This part guides a roller-tipped plunger on a machining line and takes its side load into the frame. Measured from its front face, two bronze bushes of 34 mm outside diameter and 30 mm bore lie at 0.5 to 40.5 mm and 57.5 to 77.5 mm, on an axis 28 mm above the frame. A dog-point M8 screw enters from below at 52 mm; its dog runs in a keyway along the plunger's underside and keeps the roller upright. The roller carries 200 N sideways, up to 26 mm ahead of the front face.

Behind, a moving flag comes as near as 91 mm, with its lower edge 15 mm above the frame; a bracket foot begins at 134 mm. M8 screws hold the part to the frame, and a switch bracket needs two M4 threads on top. The bushes need oil by hand, amid swarf and coolant. We need 300 a year.

The bushes must stay in line under a side load, so I mill the body from one piece of C45, grind their seats and blacken it. Each bush stops on a shoulder, where the bore narrows to 31 mm.

The high part ends at 90 mm, short of the flag. A 10 mm flange runs on beneath the flag to 127 mm and takes two of the four M8 screws. The other two sit in 14 mm counterbores. Their rows are 50 mm apart, which leaves 3.5 mm of steel between screw hole and bush seat and 2 mm outside the counterbore: hence the width of 68 mm.

Above the seat there is only 8 mm of steel. The M4 holes are 8.5 mm deep, so one sits 10 mm off the centre line and the other at 25 mm.

An 8 mm cup on top takes the oil. A slit 0.5 mm high leads it over the front bush to the room between the two. Left open, the cup would let coolant and fine swarf run down to the bushes, so I close it with a headed plug of NBR rubber, pulled out only for oiling, once the top around it is wiped. Its shank is 8.5 mm across, so that it grips in the 8 mm cup, and at most 4 mm long. Squeezed in, the shank grows to 4.5 mm and stays clear of the cup's floor at 5 mm, so the head, wider than the cup's 9 mm mouth, comes down on the block.

The model, in build123d:

```python
"""Guide block."""

from build123d import *

AXIS_Z = 28  # over the block's base, and over the soles of the feet
BLOCK_L, BLOCK_W, BLOCK_H = 90, 68, 53
FLANGE_L, FLANGE_T = 37, 10
BLOCK_EDGE, FLANGE_EDGE = 1, 0.5
BOLT_D, BOLT_ROW = 9, 25  # for M8 screws into the machine
CBORE_D = 14
CBORE_DEPTH = 15
CBORES = [(67.5, -BOLT_ROW), (80, BOLT_ROW)]
FLANGE_HOLES = [(118, side * BOLT_ROW) for side in (-1, 1)]
FLANGE_CSK_D = 11
SWITCH_HOLES = [(69, y) for y in (-10, BOLT_ROW)]  # for a switch bracket of the machine's
SWITCH_M = 4
SWITCH_DRILL = 3.3
SWITCH_THREAD, SWITCH_DEPTH = 6, 8.5
OIL_X, OIL_D = 24, 8
OIL_DEPTH, OIL_WAY = 5, 4  # a cup, shut by a rubber plug with a shank of 8.5 x 4, and a way down to the front bush's back
CHANNEL_D, CHANNEL_DEPTH, CHANNEL_FROM, CHANNEL_TO = 16, 0.5, 21, 45  # a slit too low for coarse swarf; it leads the oil over that bush to the room between the two
HOLE_EDGE = 0.5
GUIDE_BUSH_OD = 34
GUIDE_RELIEF_D = 31  # between the bushes
FRONT_SEAT_X, REAR_SEAT_X = 40.5, 57.5  # shoulders that the bushes stop on
GUIDE_SCREW_X = 52  # in the base: the keyway lies underneath, off the line of the side load, and stays 7 inside the block
GUIDE_SCREW_M = 8
DOWN = (Align.CENTER, Align.CENTER, Align.MAX)


def outline(points, plane=Plane.XY):
    """A closed face through the points; for a piece turned about the plane's x they are (x, radius)."""
    with BuildSketch(plane) as face:
        with BuildLine():
            Polyline(*points, close=True)
        make_face()
    return face.sketch


length, e, f = BLOCK_L + FLANGE_L, BLOCK_EDGE, FLANGE_EDGE
side = [(e, 0), (length - e, 0), (length, e), (length, FLANGE_T - f), (length - f, FLANGE_T), (BLOCK_L, FLANGE_T),
        (BLOCK_L, BLOCK_H - e), (BLOCK_L - e, BLOCK_H), (e, BLOCK_H), (0, BLOCK_H - e), (0, e)]
with BuildPart() as block:
    extrude(outline(side, Plane.XZ), amount=BLOCK_W / 2, both=True)
    step = block.edges().filter_by(lambda edge: edge.length > FLANGE_T and edge.center().X >= BLOCK_L - f / 2 and edge.center().Z >= FLANGE_T - f / 2)
    chamfer(step.filter_by(Axis.X) + step.filter_by(Axis.Z), f)
    with BuildSketch(Plane.YZ) as section:  # chamfers on the long edges
        Rectangle(BLOCK_W, BLOCK_H, align=(Align.CENTER, Align.MIN))
        chamfer(section.vertices(), e)
    extrude(amount=length, mode=Mode.INTERSECT)
    with BuildSketch() as plan:  # and on the upright corners
        Rectangle(length, BLOCK_W, align=(Align.MIN, Align.CENTER))
        chamfer(plan.vertices(), e)
    extrude(amount=BLOCK_H, mode=Mode.INTERSECT)
    seat, relief = GUIDE_BUSH_OD / 2, GUIDE_RELIEF_D / 2
    bore = [(0, 0), (0, seat + HOLE_EDGE), (HOLE_EDGE, seat), (FRONT_SEAT_X, seat), (FRONT_SEAT_X, relief), (REAR_SEAT_X, relief),
            (REAR_SEAT_X, seat), (BLOCK_L - HOLE_EDGE, seat), (BLOCK_L, seat + HOLE_EDGE), (BLOCK_L, 0)]
    revolve(outline(bore, Plane.XY.offset(AXIS_Z)), Axis((0, 0, AXIS_Z), (1, 0, 0)), mode=Mode.SUBTRACT)
    with Locations(*[(x, y, BLOCK_H) for x, y in CBORES]):
        CounterBoreHole(BOLT_D / 2, CBORE_D / 2, CBORE_DEPTH)
        Cone(CBORE_D / 2, CBORE_D / 2 + HOLE_EDGE / 2, HOLE_EDGE / 2, align=DOWN, mode=Mode.SUBTRACT)
    with Locations(*[(x, y, FLANGE_T) for x, y in FLANGE_HOLES]):
        CounterSinkHole(BOLT_D / 2, FLANGE_CSK_D / 2, counter_sink_angle=90)
    with Locations((OIL_X, 0, BLOCK_H)):
        CounterSinkHole(OIL_D / 2, OIL_D / 2 + HOLE_EDGE, OIL_DEPTH, 90)
        Cylinder(OIL_WAY / 2, BLOCK_H - AXIS_Z, align=DOWN, mode=Mode.SUBTRACT)
    with BuildSketch(Plane.YZ.offset(CHANNEL_FROM)):
        with Locations((0, AXIS_Z + seat + CHANNEL_DEPTH - CHANNEL_D / 2)):
            Circle(CHANNEL_D / 2)
    extrude(amount=CHANNEL_TO - CHANNEL_FROM, mode=Mode.SUBTRACT)
    with Locations(*[(x, y, BLOCK_H) for x, y in SWITCH_HOLES]):
        CounterSinkHole(SWITCH_M / 2, SWITCH_M / 2 + HOLE_EDGE / 2, SWITCH_THREAD, 90)
        Cylinder(SWITCH_DRILL / 2, SWITCH_DEPTH, align=DOWN, mode=Mode.SUBTRACT)
    with Locations(Location((GUIDE_SCREW_X, 0, 0), (180, 0, 0))):
        CounterSinkHole(GUIDE_SCREW_M / 2, GUIDE_SCREW_M / 2 + HOLE_EDGE, AXIS_Z, 90)

result = block.part
```
